We need the rear half of an air cylinder's barrel, 150 a year, for 5.5 bar. Measure forward from the face that stops the free piston.
- Free piston: 80 mm, 17 mm thick, behind the face; it moves back 40 mm and is held forward with 2.8 kN.
- Rear closure: from −83 to −57, 80 mm across, with an 82 mm rim over its rear 6 mm. An 82 mm DIN 472 circlip behind it takes 2.8 kN.
- Working piston: 70 mm, sweeping from +29 to +115. No seal may cross an open hole.
- Air inlet: 6 mm way at +28, under a welded boss with a 27 mm foot, seated 42.8 mm from the axis.
- Partition: rests on the front end at +125; its 70 mm sealed land enters 10 mm.
- Front barrel: 90 mm outside, 80 mm bore, butts at +119 and is welded airtight.

The rear end may reach −100.

Two bores and a hard stop between them suggest one turned tube with a waist. I take S235: it welds to the front barrel and the boss, and pressure asks little of it (0.55 × 40 / 5 = 4.4 MPa).

The outside is 90 mm. The rear bore is 80 mm, with a 5 mm wall that leaves 2.25 mm under the circlip groove. Ahead of the stop face the bore narrows to 70 mm, so the face is part of the barrel and needs no fitted ring. The 10 mm wall there takes the boss's 2.2 mm deep seat.

An 81 mm relief, 2 mm wide, lets the hone run out before the stop face. A 6 mm long spigot, 79.95 mm across, centres the front barrel for welding, and its end face is the partition's shoulder. The 70 mm bore opens there at 15° over 3 mm, to lead the partition's seal in. The bores are honed after welding.

The rear bore's lead-in opens to 81.4 mm over 3 mm, because the O-rings of the free piston and the closure stand 81 mm across: at 80.8 mm, its square edge could nick them. That still leaves a step, 0.3 mm a side, for the closure's rim.

CAD program (CadQuery, mm):

```python
"""Retract barrel. z runs forward from its rear end, so the face that stops the free piston is at z = 92.

BARREL_REAR and the names in _X count from an origin 311 mm ahead of that face.
"""

import cadquery as cq

RELIEF = 2.65  # width of the circlip groove
EDGE = 0.5
RAMP, RAMP_L = 0.8, 3  # 15 degree lead-in for an O-ring at the front end
REAR_RAMP = 0.7  # the rear lead-in, a side and equally long: clears 81 mm O-rings and leaves a step for the closure's rim
BARREL_D, BORE, REAR_BORE = 90, 80, 70  # the working piston runs in the 70 mm waist, so no seal is pushed across a hole
BARREL_REAR = -403
SPIGOT_L = 6
STEP_X, SHOULDER_X = -311, -186  # the waist's ends: one stops the free piston, the partition sits on the other
RETRACT_L = SHOULDER_X - BARREL_REAR
HONE_RELIEF = (81, 2)
WELD_PORT_X = -283
BOSS_FOOT = 27
BOSS_SEAT = 42.8
AIR_WAY = 6
CLOSURE_X = -394
CLOSURE_SEAT = 82
CLOSURE_RIM = 6
CLIP_GROOVE = 85.5


def shaft(d, z0, z1, first=EDGE, last=EDGE):
    """(diameter, z) points of a round with chamfered ends; negative chamfers flare a bore."""
    start = [(d - 2 * first, z0), (d, z0 + abs(first))] if first else [(d, z0)]
    return start + ([(d, z1 - abs(last)), (d - 2 * last, z1)] if last else [(d, z1)])


def ring(d0, d1, z, width):
    """A groove or washer between two diameters."""
    return cq.Workplane("XY", origin=(0, 0, z)).circle(max(d0, d1) / 2).circle(min(d0, d1) / 2).extrude(width)


WAIST_WALL = (BARREL_D - REAR_BORE) / 2
RIM_STOP, STEP_AT = CLOSURE_X - BARREL_REAR + CLOSURE_RIM + 0.1, STEP_X - BARREL_REAR
CLOSURE_MOUTH = shaft(CLOSURE_SEAT, 0, RIM_STOP, -EDGE, 0) + [(BORE + 2 * REAR_RAMP, RIM_STOP)]
WAIST = [*shaft(REAR_BORE, STEP_AT, RETRACT_L - RAMP_L, -EDGE, 0), (REAR_BORE + 2 * RAMP, RETRACT_L)]
RETRACT_INSIDE = CLOSURE_MOUTH + shaft(BORE, RIM_STOP + RAMP_L, STEP_AT, 0, 0) + WAIST
RETRACT_OUTSIDE = shaft(BARREL_D, 0, RETRACT_L - SPIGOT_L, EDGE, 0) + shaft(BORE - 0.05, RETRACT_L - SPIGOT_L, RETRACT_L, 0, EDGE)
CLIP_AT = CLOSURE_X - BARREL_REAR - RELIEF

barrel = (
    cq.Workplane("XZ")
    .polyline([(d / 2, z) for d, z in RETRACT_OUTSIDE + RETRACT_INSIDE[::-1]])
    .close()
    .revolve(360, (0, 0, 0), (0, 1, 0))
    .cut(ring(BORE - 1, CLIP_GROOVE, CLIP_AT, RELIEF))
    .cut(ring(BORE - 1, HONE_RELIEF[0], STEP_AT - HONE_RELIEF[1], HONE_RELIEF[1]))
    .copyWorkplane(cq.Workplane("YZ", origin=(BARREL_D / 2, 0, WELD_PORT_X - BARREL_REAR)))
    .pushPoints([(0, 0)])
    .cboreHole(AIR_WAY, BOSS_FOOT + 0.25, BARREL_D / 2 - BOSS_SEAT, depth=2 * WAIST_WALL)
)

result = barrel
```
